- Holds two bearing inner rings against the shoulder of a ball screw.
- Shaft thread M10 × 1, running past both ends of the nut.
- Distances from the outer bearing's face: the inner ring may be touched up to 15 mm diameter; a shield lies beyond that.
- A fixed cap with a 22 mm bore surrounds the first 3.8 mm. It is fitted after the nut.
- A 20 mm coupling starts at 6.5 mm.
- Axial load 1.0 kN; 960 rpm, with frequent reversals. It must not work loose, yet must come off for a bearing change without harm to the shaft thread.
- 1,000 a year, indoors, lightly oiled.

Only 6.5 mm is free along the shaft, too little for two nuts jammed together, so a single 6 mm nut locks itself with a radial M3 set screw. A brass tip on that screw spares the shaft thread. The set screw ends flush with the flat, so nothing sticks out toward the cap.

A 17 mm hexagon is 19.6 over its corners and clears the 22 mm bore by 1.2 mm. The spanner goes on before the cap does.

A nose 12.5 mm across and 0.5 high keeps the hexagon off the bearing shield. It carries 1,000 N on π/4 × (12.5² − 10²) = 44 mm², only 23 MPa on top of its clamping load, so free-cutting 11SMnPb30 is strong enough and machines quickly.

The nut is turned from hexagon bar, which saves milling flats. Nose and thread are cut in one chucking, so the nose presses squarely on the ring. Blackening protects it enough for indoor use.

The model, in CadQuery:

```python
"""Lock nut."""

from math import cos, radians, tan
import cadquery as cq

EDGE = 0.3  # broken edges
DRIVE_JOURNAL_D, DRIVE_COLLAR_D = 10, 12.5
LOCK_AF = 17
LOCK_T = 6
LOCK_NOSE = 0.5
LOCK_SET_Z = (LOCK_T + LOCK_NOSE) / 2


def turned(points):
    """A solid of revolution about z from (radius, z) corners."""
    return cq.Workplane("XZ").polyline(points).close().revolve(360, (0, 0), (0, 1))


corner = LOCK_AF / 2 / cos(radians(30))
bevel = (corner - LOCK_AF / 2 + EDGE) * tan(radians(30))
bore, face = DRIVE_JOURNAL_D / 2, LOCK_AF / 2 - EDGE

set_hole = cq.Workplane("XZ").center(0, LOCK_SET_Z).circle(3 / 2).extrude(-LOCK_AF)

nut = (
    cq.Workplane("XY")
    .polygon(6, 2 * corner)
    .extrude(LOCK_T)
    .intersect(turned([
        (bore, 0),
        (DRIVE_COLLAR_D / 2, 0),
        (DRIVE_COLLAR_D / 2, LOCK_NOSE),
        (face, LOCK_NOSE),
        (2 * corner - face, LOCK_NOSE + 2 * bevel),
        (2 * corner - face, LOCK_T - 2 * bevel),
        (face, LOCK_T),
        (bore, LOCK_T),
    ]))
    .cut(set_hole)
)

result = nut
```
